A camera post on a robot's arm is set to one of several angles by hand. Two pins hold the angle; this knob only keeps the post's foot on them, and the foot turns about it.

- Foot: 20 mm thick, with a 14 mm bore.
- Behind it, the arm has an M8 thread, 12 mm deep, cut in 7075 aluminium.
- To change the angle, the user backs the knob off by 3 mm, lifts the foot off its pins and turns it, with the knob still in its thread.
- A standard M8 x 35 socket screw, with a knurled head 13 mm across and 8 high, is to provide the thread.
- Load: a 1.3 kg camera head, and knocks.
- Wet or muddy hands, outdoors.
- 30 a year.

Using a bought steel screw keeps the knob's own thread out of aluminium. The arm's thread is still aluminium and takes the wear, the more so with mud in it: the screw is to be kept clean and greased, and a worn thread can be renewed with a wire insert. The knob is turned from 6061 and pressed on the screw's knurled head. A standard knurled head may measure 12.73 to 13.27 mm, so one fixed recess doesn't suit every screw: at 12.92 mm, for a 13 mm head, the smallest would sit 0.19 mm loose, and the knob would spin on it. The screws are therefore bought first, and the recess is bored 0.08 mm under the smallest head measured in the batch. That head is HEAD_D in the program, which stands at 13 mm until the batch is measured. Screws with heads over 0.1 mm larger are left out, so that none is pressed in by more than 0.18 mm.

The same piece is the foot's pivot. A 13.95 mm sleeve runs in the 14 mm bore, so the foot turns on a broad surface and not on a thread. It is 19 mm long in a 20 mm foot; the knob's face therefore clamps the foot before the sleeve can touch the arm.

The screw's head rests 5 mm up inside the knob. That leaves 10 mm of thread in the arm when tight, and 7 when the foot is lifted off its pins.

The grip is a disc, 42 mm across and 14 thick, with a bevelled front edge and eight flutes round its rim. It needs no great torque, because the pins carry the turning load. But a plain rim would be too smooth for muddy hands: a 50 N pinch on 42 mm passes about 1 Nm dry, at a friction of 0.5, and only 0.2 Nm muddy, at 0.1, so a knob tightened dry might not come loose. The flutes give the fingers flanks to push on. Where a flank slopes by 30°, the same pinch pushes it round with 50 N x tan 36° = 36 N a finger, muddy, which on a 38 mm circle makes 1.4 Nm. Dry, it makes 2.9 Nm, more than a muddy hand can undo, so the knob is to be tightened only lightly; a 6 mm key in the screw's socket frees one that was turned too hard.

The flutes are milled along the whole thickness with a 10 mm cutter, 2.5 mm deep. The bevel already takes 2 mm off the rim at the front, so they still cut 0.5 mm into the front face. The knob is tumbled and anodised.

CAD program (CadQuery, mm):

```python
"""Post knob."""

import cadquery as cq

HEAD_D = 13  # the smallest head measured in the batch of screws: set it before the recess is bored
POST_KNOB = [(8.5, -19), (13, -19), (13.95, -18.5), (13.95, 0), (42, 0), (42, 12), (38, 14), (13.7, 14), (HEAD_D - 0.08, 13.6), (HEAD_D - 0.08, 5), (8.5, 5)]  # pressed on the knurled head of its screw
FLUTES, FLUTE_D, FLUTE_DEPTH = 8, 10, 2.5  # for muddy hands; deeper than the bevel, so that they cut the front face too


def make_post_knob():
    knob = (
        cq.Workplane("XZ")
        .polyline([(d / 2, z) for d, z in POST_KNOB])
        .close()
        .revolve(360, (0, 0, 0), (0, 1, 0))
    )
    flutes = (
        cq.Workplane("XY", origin=(0, 0, -1))
        .polarArray((42 + FLUTE_D) / 2 - FLUTE_DEPTH, 0, 360, FLUTES)
        .circle(FLUTE_D / 2)
        .extrude(16)
    )
    return knob.cut(flutes)


result = make_post_knob()
```
